Under the front of a floor-cleaning robot, two small motors each spin a side brush that throws litter inward; this part carries the bristles. The motor's 6 mm D shaft, 5.5 mm over its flat, points down and ends 14 mm above the floor, with an M3 thread in its end. The motor's 12 mm boss ends 21 mm above the floor. Bought nylon tufts, 3 mm thick and 56 mm long, must reach the floor and sweep a circle of about 130 mm. It turns at 160 rpm with 0.18 N m, 0.5 N m when stalled, in grit and splash water. Staff change it with one tool; 2,000 a year.

Glass-filled nylon takes the stall torque on a moulded D bore 6.5 mm long. The shaft's end stops on a 2 mm floor, through which one central M3 screw holds the hub from below.

The body is a shallow cup, 34 mm across and 8.5 mm high. That keeps its top 0.5 mm under the motor's boss, and a ring and a centre boss instead of a solid disc avoid thick sections that would sink.

Three tufts sit 120 degrees apart in 3 mm holes through the ring, which is about 4 mm thick there. The holes slope down by 18 degrees: a tuft falls 56 x sin 18 = 17.3 mm from a root 16.2 mm above the floor, so its tip just presses on it. The tips then reach 12 + 53 = 65 mm from the axis. Sloping holes would need three slides in the mould, so they are drilled in a jig and the tufts glued in.

CAD program (build123d, mm):

```python
"""Brush hub. z points up from its underside, which runs 12 mm above the robot's floor."""

import math
from build123d import *

def polar(r, angle):
    return r * math.cos(math.radians(angle)), r * math.sin(math.radians(angle))


TUFT_SLOPE = 18
BRUSH_D = 34
BRUSH_H = 8.5
TUFT_ROOT = 12
TUFT_Z = 4.2
TUFT_D = 3
CUT = Mode.SUBTRACT
MIDDLE = ((0, 0),)


def slope(angle):
    return math.tan(math.radians(angle))


def level(z):
    return Plane.XY.offset(z)


def disc(plane, d, at=MIDDLE, bore=0):
    with BuildSketch(plane) as sketch:
        with Locations(*at):
            Circle(d / 2)
            if bore:
                Circle(bore / 2, mode=CUT)
    return sketch.sketch


def outline(plane, points, r=0):
    area = sum(x0 * y1 - x1 * y0 for (x0, y0), (x1, y1) in zip(points, [*points[1:], points[0]]))
    with BuildSketch(plane) as sketch:
        Polygon(*(points if area > 0 else points[::-1]), align=None)
        if r:
            fillet(sketch.vertices(), r)
    return sketch.sketch


def profile(*points):
    """Half a section (radius, z), to revolve about z."""
    return outline(Plane.XZ, points)


def holes(plane, d, at, depth):
    extrude(disc(plane, d, at), amount=depth, mode=CUT)


def inside_corners(part, z=None):
    """The sharp hollow edges of a part: all of them, or those that lie at the height z."""
    def hollow(face, edge):
        here, others = edge @ 0.5, [other for other in sides[edge] if other is not face]
        return any(face.normal_at(here).cross(other.normal_at(here)).dot(edge % 0.5) < -0.5 for other in others)

    sides = {}
    for face in part.faces():
        for edge in face.edges():
            if z is None or all(abs((edge @ u).Z - z) < 0.001 for u in (0, 0.5, 1)):
                sides.setdefault(edge, []).append(face)
    return [edge for edge, faces in sides.items() if hollow(faces[0], edge)]


def tuft_place(k):
    """Root of the tuft in the hub's coordinates; z runs along the bristles."""
    return Plane((*polar(TUFT_ROOT, 120 * k), TUFT_Z), (*polar(1, 120 * k + 90), 0), (*polar(1, 120 * k), -slope(TUFT_SLOPE)))


BRUSH_FLOOR = 2
drilled = True

r = BRUSH_D / 2
with BuildPart() as hub:
    revolve(profile((0, 0), (r, 0), (r - 0.3, BRUSH_H - 1.5), (r - 1.5, BRUSH_H), (r - 4.1, BRUSH_H), (r - 4.3, BRUSH_FLOOR), (5.7, BRUSH_FLOOR), (5.5, BRUSH_H), (0, BRUSH_H)), Axis.Z)
    fillet(inside_corners(hub.part), BRUSH_FLOOR / 2)
    with BuildSketch(level(BRUSH_FLOOR)):  # for the 6 mm D shaft
        Circle(3.03)
        with Locations((0, -3.53)):
            Rectangle(8, 2, mode=CUT)
    extrude(amount=BRUSH_H, mode=CUT)
    holes(level(0), 3.2, MIDDLE, BRUSH_FLOOR)
    for k in range(3 * drilled):
        holes(tuft_place(k), TUFT_D, MIDDLE, 8)

result = hub.part
```
